- Body of a servo motor: holds the stator and joins the front flange to the rear shield. z runs rearward from the mounting face, y up.
- Flange: face at z = 13, register 86.92 across and 4.5 long, face O-ring 87 x 1.5.
- Rear shield: face at z = 144, register 88.42 across and 6 long, with a radial O-ring 89.2 across in its groove.
- Steel stator stack: 88.1 across, z = 36 to 116, inserted from the rear; a 5.1 wide notch runs along it at 45°.
- Four M4 tie screws at (±40.6, ±27.4); 4 mm dowels at (27.4, -40.6) in both end faces.
- Four M8 mounting screws on a 115 circle, tightened from behind the flange.
- Two M23 sockets on top at z = 128, x = ±15, seat at y = 49; pilots 19.8 across, M2.5 screws on a 19.8 square.
- Carries 21 N m from the stack, up to 120 °C. Hosed down.
- Neighbouring motors at 110 pitch.
- 6,000 a year.

The section is constant over 131 mm, so I extrude it in 6063-T6 with the tie-screw holes in it, then saw, turn and mill. It is 98 square, which leaves 5 mm of wall beside the stack.

The bore steps from 87 to 88 to 88.5, so the stack drops in from the rear onto a 0.5 mm shoulder at z = 36. The shrink fit is 0.1 mm. Aluminium outgrows steel by 0.001 mm per kelvin here, so the fit is gone near 120 °C. Three grooves, 8 wide and 0.15 deep, keep a film of epoxy that carries the torque then. A pin through one corner enters the notch; a second corner takes a pin behind the stack. Both pin holes open into the bore, so the pins are pressed in with retaining compound, which seals them against water.

Pockets 16 wide clear the 13 mm heads of the M8 screws, and the corners are turned to a 112 circle for a ball-ended hex key. The socket screws' holes stop 4.2 mm down, short of the bore, so no water path opens. A 20° lead-in, opening to 89.6, takes in the shield's O-ring.

The model, in CadQuery:

```python
"""Housing."""

from math import cos, radians, sin, sqrt, tan
import cadquery as cq

SQUARE = 98
BODY_L = 148
FLANGE_T = 13
CORNER_D, NECK_D, NECK_END_Z, NECK_RUNOUT_R = 120, 112, 92, 8  # the corners are turned down for a hex key
POCKET_D, POCKET_END_Z = 16, 53  # room for the mounting screws
GROOVE_W, GROOVE_DEPTH, GROOVE_Y, GROOVE_R = 8, 3, 22, 0.5
PLATE_T = 4
HOUSING_END_Z = BODY_L - PLATE_T
TIE_X = 40.6
TIE_Y = 27.4
TIE_HOLE = 4.5
DOWEL_D = 4
DOWEL_L = 10
DOWEL_OUT = 3.5
PIN_FIT = 0.02  # dowel holes in aluminium are reamed under size
TAP_DRILL = {2.5: 2.05, 3: 2.5, 4: 3.3, 6: 5}
DRILL_POINT = 140
STACK_Z = 36
STACK_L = 80
STACK_END_Z = STACK_Z + STACK_L
STATOR_D = 88
BOND_GROOVES, BOND_W, BOND_PITCH, BOND_DEPTH = 3, 8, 24, 0.15  # in the stator's seat: they keep the epoxy's film as the fit closes
BOND_ZS = [STACK_Z + (STACK_L - BOND_W) / 2 + BOND_PITCH * (k - (BOND_GROOVES - 1) / 2) for k in range(BOND_GROOVES)]
PIN_D = 5
PIN_PLAY = 0.3
KEY_PIN_ANGLE, KEY_PIN_Z = 45, STACK_END_Z - 4  # in the stack's notch: it clocks the stator
STOP_PIN_ANGLE, STOP_PIN_Z = 315, STACK_END_Z + PIN_PLAY + PIN_D / 2  # behind the stack
RING_GROOVE_W = 2.1
RING_GROOVE_DEPTH = 1.15
FRONT_REGISTER_D = 87
REAR_REGISTER_D = 88.5
RING_LEAD_L, RING_LEAD_ANGLE = 1.5, 20  # its lead-in opens to 89.6, and the ring measures 89.2
POWER_X, SIGNAL_X = -15, 15
SOCKET_Z = 128
SOCKET_SCREWS = 19.8
SOCKET_THREAD = 2.5
SOCKET_TAP_L = 3.5
SOCKET_DRILL_L = 4.2
SOCKET_HOLE = 20
SOCKET_HOLE_EDGE = 0.3


def polar(r, angle, z=0):
    return (r * cos(radians(angle)), r * sin(radians(angle)), z)


def slope(length, angle):
    return length * tan(radians(angle))


def turned(*corners):
    """A solid turned about z from the (r, z) corners of its half section."""
    return cq.Workplane("XZ").polyline(corners).close().revolve(360, (0, 0, 0), (0, 1, 0))


def ring_rebate(d, z, way):
    """The corners of a rebate for a face O-ring at the mouth of a bore of diameter d, from the face at z inward."""
    r, floor = d / 2, z + way * RING_GROOVE_DEPTH
    return [(r + RING_GROOVE_W, z), (r + RING_GROOVE_W, floor), (r + 0.2, floor), (r, floor + way * 0.2)]


def tapped_hole(d, tap_l, drill_l, point=DRILL_POINT):
    """A blind tapped hole that runs down from z = 0, with its countersink and the drill's point."""
    core = TAP_DRILL[d] / 2
    return turned((0, 0), (d / 2 + 0.2, 0), (d / 2, -0.2), (d / 2, -tap_l), (core, -tap_l), (core, -drill_l),
                  (0, -drill_l - slope(core, 90 - point / 2)))


def drilled_hole(d, depth, edge=0.3):
    """A blind hole that runs down from z = 0, with its lead-in and the drill's point."""
    r = d / 2
    return turned((0, 0), (r + edge, 0), (r, -edge), (r, -depth), (0, -depth - slope(r, 90 - DRILL_POINT / 2)))


def cut_at(body, tool, planes):
    """Cut the tool from the body at each of the planes."""
    for plane in planes:
        body = body.cut(cq.Workplane(obj=tool.val().moved(plane.location)))
    return body


TIE_SPOTS = [(sx * TIE_X, sy * TIE_Y) for sx, sy in ((1, 1), (-1, 1), (-1, -1), (1, -1))]
DOWEL_SPOT = (TIE_Y, -TIE_X)
DOWEL_PLANES = [cq.Plane((*DOWEL_SPOT, z), (1, 0, 0), (0, 0, way)) for z, way in ((FLANGE_T, -1), (HOUSING_END_Z, 1))]
PIN_PLANES = [cq.Plane(polar(CORNER_D / 2, angle, z), (0, 0, 1), polar(1, angle))
              for angle, z in ((KEY_PIN_ANGLE, KEY_PIN_Z), (STOP_PIN_ANGLE, STOP_PIN_Z))]
PIN_HOLE_L = (CORNER_D - STATOR_D) / 2 + 1
SOCKET_SPOTS = [(sx * SOCKET_SCREWS / 2, sy * SOCKET_SCREWS / 2) for sx, sy in ((1, 1), (-1, 1), (-1, -1), (1, -1))]
SOCKET_PLANES = [cq.Plane((x, SQUARE / 2, SOCKET_Z), (1, 0, 0), (0, 1, 0)) for x in (POWER_X, SIGNAL_X)]
SOCKET_SCREW_PLANES = [cq.Plane((x + across, SQUARE / 2, SOCKET_Z + along), (1, 0, 0), (0, 1, 0))
                       for x in (POWER_X, SIGNAL_X) for along, across in SOCKET_SPOTS]


def housing_extrusion():
    """The extruded section, cut to length."""
    length = HOUSING_END_Z - FLANGE_T
    front = cq.Workplane("XY", origin=(0, 0, FLANGE_T))
    return (
        front.rect(SQUARE, SQUARE).pushPoints(TIE_SPOTS).circle(TIE_HOLE / 2).extrude(length)
        .intersect(front.circle(CORNER_D / 2).extrude(length))
        .cut(cq.Workplane("XY", origin=(0, 0, FLANGE_T))
             .rarray(SQUARE, 2 * GROOVE_Y, 2, 2).rect(2 * GROOVE_DEPTH, GROOVE_W).extrude(length))
        .edges("|Z")
        .filter(lambda e: abs(e.Center().x) > SQUARE / 2 - GROOVE_DEPTH - 0.01 and abs(e.Center().y) < GROOVE_Y + GROOVE_W)
        .fillet(GROOVE_R)
    ) if False else _grooved(length)


def _grooved(length):
    def front():
        return cq.Workplane("XY", origin=(0, 0, FLANGE_T))

    return (
        front().rect(SQUARE, SQUARE).pushPoints(TIE_SPOTS).circle(TIE_HOLE / 2).extrude(length)
        .intersect(front().circle(CORNER_D / 2).extrude(length))
        .cut(front().rarray(SQUARE, 2 * GROOVE_Y, 2, 2).rect(2 * GROOVE_DEPTH, GROOVE_W).extrude(length))
        .edges("|Z")
        .filter(lambda e: abs(e.Center().x) > SQUARE / 2 - GROOVE_DEPTH - 0.01 and abs(e.Center().y) < GROOVE_Y + GROOVE_W)
        .fillet(GROOVE_R)
    )


def housing_bore():
    """The turned outline of rear register, stator seat and front register, from the rear."""
    rear, seat, front = REAR_REGISTER_D / 2, STATOR_D / 2, FRONT_REGISTER_D / 2
    return [(rear + slope(RING_LEAD_L, RING_LEAD_ANGLE), HOUSING_END_Z), (rear, HOUSING_END_Z - RING_LEAD_L), (rear, STACK_END_Z + 1.5), (seat, STACK_END_Z + 0.5),
            (seat, STACK_Z), (front, STACK_Z)]


def housing_mouth():
    """The turned outline of the front O-ring's rebate, from the front."""
    return ring_rebate(FRONT_REGISTER_D, FLANGE_T, 1)


NECK_RUNOUT_Z = NECK_END_Z - sqrt(NECK_RUNOUT_R**2 - (NECK_RUNOUT_R - (CORNER_D - NECK_D) / 2) ** 2)

housing = housing_extrusion().cut(turned((0, HOUSING_END_Z), *housing_bore(), *housing_mouth()[::-1], (0, FLANGE_T)))
for z in BOND_ZS:
    housing = housing.cut(cq.Workplane("XY", origin=(0, 0, z)).circle(STATOR_D / 2 + BOND_DEPTH).extrude(BOND_W))

neck = (
    cq.Workplane("XZ")
    .moveTo(NECK_D / 2, 0)
    .lineTo(NECK_D / 2 + 2 * NECK_RUNOUT_R, 0)
    .lineTo(NECK_D / 2 + 2 * NECK_RUNOUT_R, NECK_RUNOUT_Z)
    .threePointArc((NECK_D / 2 + NECK_RUNOUT_R, NECK_RUNOUT_Z + NECK_RUNOUT_R), (NECK_D / 2, NECK_RUNOUT_Z))
    .close()
    .revolve(360, (0, 0, 0), (0, 1, 0))
)
housing = housing.cut(neck)

pocket_r = POCKET_D / 2
pocket = (
    cq.Workplane("XZ")
    .lineTo(pocket_r, 0)
    .lineTo(pocket_r, POCKET_END_Z - pocket_r)
    .threePointArc((pocket_r * cos(radians(45)), POCKET_END_Z - pocket_r + pocket_r * sin(radians(45))), (0, POCKET_END_Z))
    .close()
    .revolve(360, (0, 0, 0), (0, 1, 0))
)
for angle in (45, 135, 225, 315):
    housing = housing.cut(pocket.translate(polar(NECK_D / 2, angle)))

for plane in SOCKET_PLANES:
    housing = housing.copyWorkplane(cq.Workplane(plane)).pushPoints([(0, 0)]).cskHole(
        SOCKET_HOLE, SOCKET_HOLE + 2 * SOCKET_HOLE_EDGE, 90, SQUARE / 4)
housing = cut_at(housing, drilled_hole(DOWEL_D - PIN_FIT, DOWEL_L - DOWEL_OUT), DOWEL_PLANES)
housing = cut_at(housing, drilled_hole(PIN_D - PIN_FIT, PIN_HOLE_L), PIN_PLANES)
housing = cut_at(housing, tapped_hole(SOCKET_THREAD, SOCKET_TAP_L, SOCKET_DRILL_L, point=180), SOCKET_SCREW_PLANES)

result = housing
```
